Needed: the upper rear face of a cargo carrier's sealed hull, 20 a year.

Positions are on the hull's inner surface: x from the centre line, to the right seen from behind; y rearward from the vehicle's middle; z above ground.

- The neighbours' seams fix these corners: (0, 1,385, 657), (±246, 1,324, 657), (±444, 1,305, 776), (±464, 1,324, 870), (0, 1,440, 870). Lamp plates join below, slanting side plates at the ends, a lid on top; all are steel, and the seams must be tight.
- Four M12 bulkhead connectors pass through at x ±60, z 842 (camera, antenna) and x ±330, z 805 (stop buttons).
- An M32 breather for the hull's air sits at x 120, z 805.
- All five seal on the outside, square to the surface, with a nut inside.
- Rain, mud and hose water, IP65.

The corners describe two flat halves that meet in a ridge on the centre line. Two plates would need a weld about 220 mm long down the most visible edge, and that weld would have to be tight. One sheet folded by 27° saves it, so the stern is laser-cut from 3 mm S355 and takes a single stroke on the brake, with a 6 mm inner radius.

The holes are cut with the outline: 12.3 mm for the four connectors and 32.3 mm for the breather, 0.3 mm over their threads. Each lies wholly on one flat half. The nearest connector's centre is about 60 mm from the ridge, so flanges and nuts sit flat and the fold does not pull the holes out of round.

Outer edges stay plain for welding. Paint follows on the finished hull.

The model, in CadQuery:

```python
"""Stern. It has the shape of the vehicle's bow, whose names the code keeps.

In the corners and holes y runs forward, so the brief's y is negative here. The finished solid lies with the right half's inner face on z = 0, its outside up, and its origin at the brief's corner (0, 1,385, 657).
"""

import math
import cadquery as cq


def tan(degrees):
    return math.tan(math.radians(degrees))


DECK_TOP = 925
SKIN = 3
TUBE_HIGH = 50
FRAME_TOP = DECK_TOP - SKIN
FRAME_BOTTOM = FRAME_TOP - TUBE_HIGH
PLATE = 3
LID = 2
FOLD_R = 6
WAIST_Z = 657
HULL_TOP = FRAME_BOTTOM - LID
NOSE_X, CHIN_Y = 280, 1145
RIDGE_Y, BOW_SWEEP, BOW_RAKE = 1385, 14, 14.5
BOW_CORNER_X = 246
FLARE_X, FLARE_Z = 444, 776  # set at the bow, where the steered front tyre needs the room
BOW_LEAD_X, BOW_LEAD_Z, STOP_X, STOP_Z = 60, 842, 330, 805
BOW_HOLES = [(BOW_LEAD_X, BOW_LEAD_Z), (STOP_X, STOP_Z)]  # leads to the camera and a stop button
STERN_HOLES = [*BOW_HOLES, (-STOP_X, STOP_Z), (-BOW_LEAD_X, BOW_LEAD_Z)]  # and to a second button and the antenna
HULL_VENT_AT = (120, STOP_Z)
HULL_VENT = 32


def facet_plane(corners):
    """The inner face of a plate whose corners run anticlockwise, seen from outside."""
    first, second, last = corners[0], corners[1], corners[-1]
    return cq.Plane(first, second - first, (second - first).cross(last - first))


def bow_y(x, z):
    """The raked, swept plane of the bow."""
    return -RIDGE_Y + x * tan(BOW_SWEEP) - (z - WAIST_Z) * tan(BOW_RAKE)


def on_bow(x, z):
    return cq.Vector(x, bow_y(x, z), z)


def met(a, b, corners):
    """Where the line from a to b meets a facet's plane."""
    plane = facet_plane(corners)
    return a + (b - a) * ((plane.origin - a).dot(plane.zDir) / (b - a).dot(plane.zDir))


CHIN_HIGH, CHIN_TOP = (cq.Vector(NOSE_X, -CHIN_Y, z) for z in (WAIST_Z, HULL_TOP))
RIDGE_MID, RIDGE_TOP = (on_bow(0, z) for z in (WAIST_Z, HULL_TOP))
BOW_CORNER, FLARE_TIP = on_bow(BOW_CORNER_X, WAIST_Z), on_bow(FLARE_X, FLARE_Z)
FLARE_TOP = met(RIDGE_TOP, on_bow(FLARE_X, HULL_TOP), [FLARE_TIP, CHIN_HIGH, CHIN_TOP])
BOW = [RIDGE_MID, BOW_CORNER, FLARE_TIP, FLARE_TOP, RIDGE_TOP]
BOW_PLANE = facet_plane(BOW)


def bow_seat(x, z):
    """A place on the bow's inner face, with its axis outward."""
    out = BOW_PLANE.zDir
    return cq.Plane((x, bow_y(abs(x), z), z), normal=(math.copysign(out.x, x), out.y, out.z))


# The plate stops short of the ridge, where the fold begins
up = BOW_PLANE.zDir
way = (RIDGE_MID - RIDGE_TOP).normalized()
across = up.cross(way)
angle = 2 * math.degrees(math.asin(up.x))
setback = FOLD_R * tan(angle / 2)


def set_back(corner, neighbour):
    """A ridge corner, moved along its edge to the start of the fold."""
    edge = neighbour - corner
    return corner + edge * (setback / edge.dot(across))


fold_low, fold_top = set_back(RIDGE_MID, BOW_CORNER), set_back(RIDGE_TOP, FLARE_TOP)
flat = [BOW_PLANE.toLocalCoords(c).toTuple()[:2] for c in (fold_low, BOW_CORNER, FLARE_TIP, FLARE_TOP, fold_top)]
half = cq.Workplane(BOW_PLANE).polyline(flat).close().extrude(PLATE)

fold = (
    cq.Workplane(cq.Plane(fold_top, way, way.cross(up)))
    .rect((fold_low - fold_top).Length, PLATE, centered=False)
    .revolve(angle, (0, -FOLD_R), (1, -FOLD_R))
)
sheet = half.union(fold).union(half.mirror("YZ"))

holes = [(bow_seat(x, z), 12.3) for x, z in STERN_HOLES] + [(bow_seat(*HULL_VENT_AT), HULL_VENT + 0.3)]
for plane, d in holes:
    sheet = sheet.cut(cq.Workplane(plane).circle(d / 2).extrude(PLATE + 1, both=True))

# Laid with the right half's inner face on z = 0
result = cq.Workplane(obj=sheet.val().moved(cq.Location(BOW_PLANE).inverse))
```
